Once a servo motor's coils are wound, this part is pushed endwise into each lined slot to shut its mouth and keep two coils of different phases apart, at 400 V and up to 145 °C. The core is 90 mm long, with 4 mm saddles under the wire at each end; measured from the axis along either neighbouring tooth, the lining's lips end 22.9 mm out with a 2.2 mm gap between them, the coils begin at 23.45 mm, and the lining's floor lies at 35.4 mm, while its flanks stand 3.6 mm from each tooth's middle. Between the coils a lane 2.2 mm wide is free, and a year's motors take 60,000 pieces.

One piece can do both jobs if its section is a Y: a foot that shuts the mouth and a blade that stands between the coils. The section is constant, so it is an extruded PPSU profile cut to length, and PPSU stands the 145 °C.

The foot is 0.5 mm thick and fits the 0.55 mm between lips and coils. It is about 4.8 mm wide over a gap of 2.2 mm, so it cannot fall through towards the rotor. Its ends keep 0.15 mm from the lining's flanks.

The blade is 0.8 mm thick and leaves 0.7 mm on each side in the lane, so it slides in past uneven wire. It reaches to 0.1 mm from the lining's floor and parts the coils over their full depth.

At 102 mm long it stands 6 mm out at each end, past the saddles, to where the coils turn away.

The model, in build123d:

```python
"""Slot wedge."""

import math
from build123d import *

SHEET_T = 0.5
SHEETS = 180
STACK_L = SHEET_T * SHEETS
SLOTS = 12
SLOT_PITCH = 360 / SLOTS
TOOTH_W = 6.2
TOOTH_TIP = 22.4
TOOTH_ROOT = 35.9
SLOT_MOUTH = 3.2
LINER_T = 0.5
LINER_PLAY = 0.1
WEDGE_T, WEDGE_FROM, WEDGE_BLADE, WEDGE_PROUD = 0.5, 3.75, 0.8, 6


def tan(degrees):
    return math.tan(math.radians(degrees))


def polar(radius, degrees):
    return radius * math.cos(math.radians(degrees)), radius * math.sin(math.radians(degrees))


def from_tooth(along, across):
    """A point of the slot on +X, given along and across the tooth on its -Y side."""
    (ax, ay), (cx, cy) = polar(along, -SLOT_PITCH / 2), polar(across, 90 - SLOT_PITCH / 2)
    return ax + cx, ay + cy


def slot_half_width(along, gap):
    """From a tooth's middle to a line that keeps gap / 2 from the middle of the slot."""
    return along * tan(SLOT_PITCH / 2) - gap / 2 / math.cos(math.radians(SLOT_PITCH / 2))


def slot_corners(start, inset=0.0):
    """One side of a slot, from its mouth at x = start to the middle of its floor."""
    tip, flank, floor, mouth = TOOTH_TIP + inset, TOOTH_W / 2 + inset, TOOTH_ROOT - inset, SLOT_MOUTH - 2 * inset
    return [(start, -mouth / 2), from_tooth(tip, slot_half_width(tip, mouth)), from_tooth(tip, flank), from_tooth(floor, flank),
            from_tooth(floor, slot_half_width(floor, 0))]


def mirrored(corners):
    return corners + [(x, -y) for x, y in corners[-2::-1]]


def wedge_profile():
    foot, top = TOOTH_TIP + LINER_T, TOOTH_TIP + LINER_T + WEDGE_T
    tip = slot_corners(0, LINER_T + LINER_PLAY)[-1][0] - WEDGE_BLADE / 2 * tan(SLOT_PITCH / 2)
    with BuildSketch() as profile:
        Polygon(*mirrored([(tip, -WEDGE_BLADE / 2), from_tooth(top, slot_half_width(top, WEDGE_BLADE)), from_tooth(top, WEDGE_FROM),
                           from_tooth(foot, WEDGE_FROM), from_tooth(foot, slot_half_width(foot, 0))]), align=None)
        fillet(profile.vertices(), 0.4 * WEDGE_T)
    return profile.sketch


with BuildPart() as wedge:
    extrude(wedge_profile(), amount=STACK_L + 2 * WEDGE_PROUD, dir=(0, 0, 1))

result = wedge.part
```
